This plate closes the underside of a drone's centre frame, 30 mm below its upper plate; 30 are needed a year. From the centre (x left, y aft, mm), four arm mounts 52 wide run out at 45° to radius 192, with M3 bolts at radii 113, 125 and 186, 21 either side, and an M4 lock at 119; M3 posts stand at (±42, -119), (±42, ±88) and (±60.5, 118 and 232), 3 mm pegs at (±108.5, ±53), catch screws at (±64, -7, 7, 163, 177) and an M7 switch at (-66.5, 207). A 96 x 104 circuit board centred on (0, 28) enters from below, a battery drawer 112.4 wide over its rails from the tail to y = 100.6, and a camera drive 30.4 wide from the nose to y = -65.4, screwed at (±20, -112 and -87), while each arm lifts 44 N at radius 510.

The plate is a flat pattern of holes and openings, so I laser-cut it from 1.5 mm 6061 sheet; no tool is needed for 30 a year.

Each ear is 54 mm wide, 1 mm more than the arm's socket block on either side. A 34 x 22 mm window between its bolts saves weight. Even if the ear alone took the arm's moment there, the pull would be 44 x 354 / 30 = 520 N on 48 mm², or 11 MPa.

The board's hatch is 100 x 108 mm, 2 mm clear all round. The nose slot is 33 mm wide and the drawer's opening 113.2 mm. An 18 mm bridge remains between hatch and drawer. Beside the drawer the tail is two strips, 9.4 mm wide. From y = 140 to 216 they widen to x = 77, because at x = 66 the catch screws' holes would almost break through the edge.

The part in CadQuery (millimetres):

```python
"""Bottom plate."""

import math
import cadquery as cq

SHEET = 1.5
M3_CLEAR = 3.4
M4_CLEAR = 4.5
SIDES = (1, -1)
ARM_ANGLES = {"front left": -45, "rear left": 45, "rear right": 135, "front right": 225}
LOCK_AT = 119
EAR_END, EAR_WIDTH = 192, 54
BOLT_SPREAD = 21
SOCKET_BOLTS = (113, 125)
CLAMP_THICK = 12
CLAMP_AT = EAR_END - CLAMP_THICK / 2
RAIL_OUTSIDE, RAIL_INSIDE, RAIL_END = 113, 104, 75
DECK = (132, 208)
SIDE_WINDOW = [(66, 37), (76, 37), (RAIL_INSIDE, 64)]
NOSE_WIDTH, NOSE_END = 104, -125
NOSE_POST = (42, -119)
TAIL_END = 240
TAIL_POSTS = [(s * 60.5, y) for y in (118, 232) for s in SIDES]
SADDLE_PITCH = 24
SADDLE_TURN = 16
HATCH_PLAY = 2
PANEL_POST_AT = (108.5, 53)
PEG_D = 3
PEG_PLAY = 0.3
CATCH_ROWS, CATCH_EAR = (0, 170), (154, 76)
CATCH_AT = 64
BRACKET_AT = 156
BELLY_WINDOW = (34, 22)
HOUSING_NOTCH = (33, -62)
HOUSING_FOOT_SCREW = 20
HOUSING_SCREW_ROWS = (-112, -87)
BOARD = (96, 104)
BOARD_AT = 28
HATCH = (BOARD[0] + 2 * HATCH_PLAY, BOARD[1] + 2 * HATCH_PLAY)
BAY, BAY_FRONT, BAY_WALL, BAY_PLAY = (106, 165, 54), 102, 1.4, 0.4  # takes two packs of up to 50 x 165 x 48
BAY_HALF = BAY[0] / 2 + BAY_WALL
SWITCH_AT, SWITCH_HOLE = (-66.5, 207), 7.2  # reached from behind, between the rear discs


def turned(x, y, angle):
    a = math.radians(angle)
    return x * math.cos(a) - y * math.sin(a), x * math.sin(a) + y * math.cos(a)


def on_arms(points):
    return [turned(x, y, angle) for angle in ARM_ANGLES.values() for x, y in points]


def pierce(plate, points, d):
    return plate.pushPoints(points).circle(d / 2).cutBlind(SHEET)


def window(points, size, corner):
    return cq.Workplane().pushPoints(points).rect(*size).extrude(SHEET).edges("|Z").fillet(corner)


def rounded_outline(points, radius):
    return cq.Workplane().polyline(points).close().extrude(SHEET).edges("|Z").fillet(radius)


QUARTERS = [(1, -1), (1, 1), (-1, 1), (-1, -1)]  # in the order of the arms
ALL_BOLTS = on_arms([(x, s * BOLT_SPREAD) for x in (*SOCKET_BOLTS, CLAMP_AT) for s in SIDES])
BRIDLE_BOLT = turned(SOCKET_BOLTS[0], BOLT_SPREAD, ARM_ANGLES["rear left"])
BRIDLE_POST = tuple(u - v for u, v in zip(BRIDLE_BOLT, turned(SADDLE_PITCH, 0, SADDLE_TURN)))
BRIDLE_POSTS = [(a * BRIDLE_POST[0], b * BRIDLE_POST[1]) for a, b in QUARTERS]
NOSE_POSTS = [(s * NOSE_POST[0], NOSE_POST[1]) for s in SIDES]
PANEL_POSTS = [(a * PANEL_POST_AT[0], b * PANEL_POST_AT[1]) for a in SIDES for b in SIDES]
HOUSING_FOOT_HOLES = [(s * HOUSING_FOOT_SCREW, y) for y in HOUSING_SCREW_ROWS for s in SIDES]
CATCH_SCREWS = (-7, 7)
CATCH_HOLES = [(s * CATCH_AT, row + y) for row in CATCH_ROWS for s in SIDES for y in CATCH_SCREWS]
GUIDE_INSIDE = BAY_HALF + BAY_PLAY


def frame_outline():
    """What both frame plates share: deck, nose, tail, rails, four ears and the through holes."""
    ears = cq.Workplane().box(2 * EAR_END, EAR_WIDTH, SHEET, centered=(True, True, False))
    outline = (
        cq.Workplane()
        .rect(*DECK).extrude(SHEET)
        .moveTo(0, 0).rect(2 * RAIL_OUTSIDE, 2 * RAIL_END).extrude(SHEET)
        .moveTo(0, NOSE_END / 2).rect(NOSE_WIDTH, -NOSE_END).extrude(SHEET)
        .moveTo(0, TAIL_END / 2).rect(DECK[0], TAIL_END).extrude(SHEET)
        .union(ears.rotate((0, 0, 0), (0, 0, 1), 45))
        .union(ears.rotate((0, 0, 0), (0, 0, 1), 135))
        .edges("|Z").fillet(3)
    )
    outline = pierce(outline, ALL_BOLTS + NOSE_POSTS + BRIDLE_POSTS + TAIL_POSTS, M3_CLEAR)
    return pierce(outline, PANEL_POSTS, PEG_D + PEG_PLAY)


def side_window(corners):
    return rounded_outline(corners + [(x, -y) for x, y in reversed(corners)], 1.5)


outline, side = frame_outline(), side_window([(78, 38), SIDE_WINDOW[-1]])
belly_windows = (
    cq.Workplane()
    .polarArray(BRACKET_AT, 45, 360, 4)
    .rect(*BELLY_WINDOW)
    .extrude(SHEET)
    .edges("|Z").fillet(6)
)
plate = (
    outline
    .cut(side)
    .cut(side.rotate((0, 0, 0), (0, 0, 1), 180))
    .union(window([(0, CATCH_ROWS[1] + 8)], CATCH_EAR, 4))
    .cut(window([(0, NOSE_END)], (HOUSING_NOTCH[0], 2 * (HOUSING_NOTCH[1] - NOSE_END)), 2))  # the roll unit slides in here
    .cut(window([(0, BOARD_AT)], HATCH, 4))  # the power board goes in and is wired here
    .cut(window([(0, TAIL_END)], (2 * (GUIDE_INSIDE + BAY_WALL + BAY_PLAY), 2 * (TAIL_END - BAY_FRONT + BAY_WALL + BAY_PLAY)), 1))  # the packs slide in here
    .cut(window([(s * 45, -56) for s in SIDES], (28, 34), 6))
)
plate = pierce(plate, HOUSING_FOOT_HOLES + CATCH_HOLES, M3_CLEAR)
plate = pierce(plate, on_arms([(LOCK_AT, 0)]), M4_CLEAR)
plate = plate.cut(belly_windows)
plate = pierce(plate, [SWITCH_AT], SWITCH_HOLE)

result = plate
```
